- End cap of a robot's wrist. It frames three soft keys and covers their circuit board.
- Datum: the wrist's end deck, 81.4 mm across; heights count outward from it.
- The board, 75 mm across and 1.6 mm thick, lies on the deck and has to be clamped there.
- Three M2.5 threads in the deck, on a 23.5 mm radius at 90°, 210° and 330°; the board has holes to match.
- Keys at 30°, 150° and 270°, each 77.2° wide and outside a radius of 30.2 mm. They end 17.7 mm from the deck, and are pressed from the end or the side.
- The keys stand on one silicone sheet, which keeps splashes off the board. Its rim, 74.8 mm across, presses on the cap's inner wall between 4 and 5 mm from the deck; its collars, 7.3 mm inside, grip whatever surrounds the screws.
- Foam tape 1.5 mm thick seals a 1 mm gap at the rim.
- A hand may push on the end with 100 N. Splashes; screw holes will be plugged.
- One per arm, 800 arms a year.

The three keys decide the shape. Each gets a 78° window that is open to the end and the side, with its inner edge at 30 mm radius, so the key has about 0.2 mm beside it at its foot, and up to 0.4 mm at the end. Between windows, 42° of rim remains.

PC-ABS is moulded with a 2 mm wall. The cap narrows from 81 mm at its foot to 74.6 mm below the keys, and then slightly more, so its outside leaves the mould freely. The windows' sides are 8 mm high and would drag if they ran straight along the pull, so they have 1° of draft, which widens each window by 0.14 mm a side at the end. The cap ends 18 mm from the deck, 0.3 mm beyond the keys, in a 2.5 mm round.

Three hollow bosses reach down to the board. The screws bear on 2 mm floors in them, and clamp cap and board together. Outside, the bosses are 7.5 mm across or more, so the sheet's 7.3 mm collars grip them; its 74.8 mm rim presses where the cap's inner wall closes from 74.9 to 74.2 mm. The same bosses take a hand's push: even if one takes it all, 100 N on a ring of about 25 mm² is 4 MPa. Their 5 mm bores widen to 5.4 mm at the end, where tapered plugs close them. The foot stops 1 mm from the deck, for the tape. Six shallow dots, 2.5 mm across, mark the rim between the windows.

CAD program (OpenSCAD, mm):

```openscad
// Wrist cap. The wrist's end deck lies at z = -69, and outward is -z.

$fn = 192;
eps = 0.01;

COVER_GAP = 1;
BOARD_T = 1.6;
WRIST_END_R = 40.7;
CAP_SEAM = -69;
KEY_FOOT = -79;
CAP_TOP = -87;
CAP_R = 37.3;
CAP_ROUND = 2.5;
CAP_WALL = 2;
CAP_FOOT = CAP_SEAM - COVER_GAP;
CAP_FOOT_R = WRIST_END_R - 0.2;
KEY_ARC = 78;
KEY_R = 30;
KEY_ANGLES = [30, 150, 270];
WINDOW_DRAFT = 1;  // degrees, on the sides of the keys' windows
// two status dots in the cap's round edge, between each two keys
DOT_D = 2.5;
DOT_DEPTH = 1;
DOT_R = 35.5;
DOT_ANGLE = 5;
CAP_BOSS_R = 23.5;
CAP_BOSS_D = 7.5;
CAP_BOSS_BORE = 5;
CAP_BOSS_FLOOR = 2;
SCREW_CLEAR = 2.9;  // for M2.5

KEY_BOARD_Z = CAP_SEAM - BOARD_T;
CAP_SCREW_Z = KEY_BOARD_Z - CAP_BOSS_FLOOR;


module at_bosses() {
    for (angle = KEY_ANGLES)
        rotate([0, 0, angle + 60]) translate([CAP_BOSS_R, 0, 0]) children();
}

// The cap's outside, or the room in it: a cone up to the keys, and a round edge.
// The cone runs on past the foot by over.
module cap_body(inset, top, over = 0) {
    r = CAP_R - inset;
    round_r = max(CAP_ROUND - inset, 0.6);
    lean = atan(0.3 / (KEY_FOOT - top));
    round_x = r - 0.3 + round_r * tan(lean) - round_r / cos(lean);
    slope = (CAP_FOOT_R - CAP_R) / (CAP_FOOT - KEY_FOOT);
    steps = 24;
    rotate_extrude()
        polygon(concat(
            [[0, top]],
            [for (i = [0:steps])
                let (a = -90 + (90 - lean) * i / steps)
                [round_x + round_r * cos(a), top + round_r + round_r * sin(a)]],
            [[r, KEY_FOOT],
             [CAP_FOOT_R - inset + over * slope, CAP_FOOT + over],
             [0, CAP_FOOT + over]]
        ));
}

// Each sector slides toward the axis on its way to the end, so that its sides lean by their draft.
module key_windows() {
    way = KEY_FOOT - CAP_TOP + 1;
    half = KEY_ARC / 2;
    slide = tan(WINDOW_DRAFT) / sin(half);  // per mm of the way
    for (angle = KEY_ANGLES)
        rotate([0, 0, angle])
            translate([0, 0, KEY_FOOT])
                multmatrix([[1, 0, slide, 0],
                            [0, 1, 0, 0],
                            [0, 0, 1, 0],
                            [0, 0, 0, 1]])
                    translate([0, 0, -way])
                        linear_extrude(way)
                            difference() {
                                polygon([[0, 0], [50, -50 * tan(half)], [50, 50 * tan(half)]]);
                                circle(KEY_R);
                            }
}

module cap_room() {
    difference() {
        cap_body(CAP_WALL, CAP_TOP + CAP_WALL, eps);
        at_bosses()
            translate([0, 0, CAP_TOP])
                cylinder(h = KEY_BOARD_Z - CAP_TOP, r1 = CAP_BOSS_D / 2 + 0.3, r2 = CAP_BOSS_D / 2);
    }
}

// A drafted bore for the screw's head, and the screw's hole in the boss's floor.
module boss_bore() {
    rotate_extrude()
        polygon([
            [0, CAP_TOP - eps],
            [CAP_BOSS_BORE / 2 + 0.2, CAP_TOP - eps],
            [CAP_BOSS_BORE / 2 + 0.2, CAP_TOP],
            [CAP_BOSS_BORE / 2, CAP_SCREW_Z],
            [SCREW_CLEAR / 2, CAP_SCREW_Z],
            [SCREW_CLEAR / 2, KEY_BOARD_Z + eps],
            [0, KEY_BOARD_Z + eps]
        ]);
}

module cap_outside() {
    difference() {
        cap_body(0, CAP_TOP);
        key_windows();
        for (angle = KEY_ANGLES, side = [1, -1])
            rotate([0, 0, angle + 60 + side * DOT_ANGLE])
                translate([DOT_R, 0, CAP_TOP])
                    cylinder(h = 2 * DOT_DEPTH, d = DOT_D, center = true);
        at_bosses() boss_bore();
    }
}

difference() {
    cap_outside();
    cap_room();
}
```
